- Sits on the cover of an electrical unit, over its fan. It supports a foam filter, holds a removable grille and keeps fingers out while both are off. No 12 mm finger may pass.
- Datum: the fan's axis and the cover's top face. The cover has a 116 mm hole.
- The fan's M4 countersunk screws come from above on a 105 mm square, outside the filter. Their heads must not stand up above the base.
- Filter: a round mat, 116 across, 5 thick. The grille's roof is 9 above the cover.
- Grille: 124 square inside. Four sprung hooks, 12 wide and about 1.2 thick, come down 58 from the axis, at 22.5 degrees and every 90 degrees on. Their barbs point inward, catch under an edge 2 above the cover, and spring 0.5 outward to pass it.
- Loads: the 5 N fan hangs on its screws; hands snap the grille.
- Air must pass freely. Live parts are near: flame-retardant.
- 1,000 a year.

Filter and grille leave 4 mm of height. The base uses it as a 2 mm plate on a rim, so the plate's underside is 2 mm above the cover, where the hooks' barbs need their edge.

It is injection moulded in flame-retardant ABS, because slots, rim, bosses and hook windows then come in one shot. It is 122.8 mm square. That leaves 0.6 mm all round inside the grille, enough for the scar of the gate on its rim.

Five rings of slots let the air through. They are 7.5 mm wide, too narrow for a 12 mm finger, with 2 mm bars between them and eight spokes of 3.6 mm.

The countersinks are 2.2 mm deep and would break through the plate. So a 9 mm boss under each screw brings the full 4 mm down to the cover, and the heads lie flush.

Four windows of 12 x 2.4 mm take the hooks and leave them room to spring outward.

The part in CadQuery (millimetres):

```python
"""Guard base."""

import math
import cadquery as cq

ROOT_R = 0.6
CLEAR = {3: 3.4, 4: 4.5, 5: 5.5, 6: 6.6, 8: 9}
FAN_HOLES = 105
GUARD = 128
GUARD_R = 4
GUARD_WALL = 2
SPOKES, SPOKE_W, SLOT_R = 8, 3.6, 1.5
GUARD_BASE_H = 4
GUARD_HUB = 10
GUARD_PITCH = 9.5
GUARD_SLOT = 7.5
GUARD_RINGS = 5
HOOK_R = 58
HOOK_W = 12
HOOK_WINDOW = 2.4
HOOK_PLAY = 0.1
GUARD_PLAY = 0.6  # round the guard's base, so that its gate's scar clears the grille, which the hooks centre


def pad(w, h, r, height, draft=0):
    """Pads with round corners; with draft they narrow toward the top."""
    outline = cq.Sketch().rect(w, h).vertices().fillet(r)
    return cq.Workplane("XY").placeSketch(outline).extrude(height, taper=draft)


def pocket(w, h, r, height, draft=1):
    """A moulded hollow with a fillet round the floor."""
    return pad(w, h, r, height, draft).faces(">Z").edges().fillet(ROOT_R)


def peg(d, height, draft=1):
    """Moulded bosses that narrow downward."""
    return cq.Solid.makeCone(d / 2 - height * math.tan(math.radians(draft)), d / 2, height)


def grille_slots(height, hub, pitch, width, rings):
    """Rings of slots round a hub, between straight spokes."""
    slots = cq.Sketch()
    for k in reversed(range(rings)):
        slots = slots.circle(hub + k * pitch + width).circle(hub + k * pitch, mode="s")
    for k in range(SPOKES // 2):
        slots = slots.rect(GUARD, SPOKE_W, angle=360 * k / SPOKES, mode="s")
    slots = slots.reset().vertices().fillet(SLOT_R)
    return cq.Workplane("XY").placeSketch(slots).extrude(height)


GUARD_BASE = GUARD - 2 * (GUARD_WALL + GUARD_PLAY)
HOOK_LEDGE = GUARD_BASE_H - GUARD_WALL

boss = peg(9, HOOK_LEDGE, draft=2)
bosses = (
    cq.Workplane("XY")
    .rarray(FAN_HOLES, FAN_HOLES, 2, 2)
    .eachpoint(lambda place: boss.moved(place))
)
windows = (
    cq.Workplane("XY")
    .polarArray(HOOK_R + HOOK_WINDOW / 2 - HOOK_PLAY, 180 / SPOKES, 360, 4)
    .rect(HOOK_WINDOW, HOOK_W)
    .extrude(GUARD_BASE_H)
)

base = (
    pad(GUARD_BASE, GUARD_BASE, GUARD_R - 1, GUARD_BASE_H, draft=2)
    .cut(pocket(GUARD_BASE - 2 * GUARD_WALL, GUARD_BASE - 2 * GUARD_WALL, 1.5, HOOK_LEDGE, draft=2))
    .union(bosses)
    .cut(grille_slots(GUARD_BASE_H, GUARD_HUB, GUARD_PITCH, GUARD_SLOT, GUARD_RINGS))  # too narrow for a finger when the grille is off
    .cut(windows)
    .faces(">Z")
    .workplane(origin=(0, 0, GUARD_BASE_H))
    .rarray(FAN_HOLES, FAN_HOLES, 2, 2)
    .cskHole(CLEAR[4], 2 * 4.48, 90)
)

result = base
```
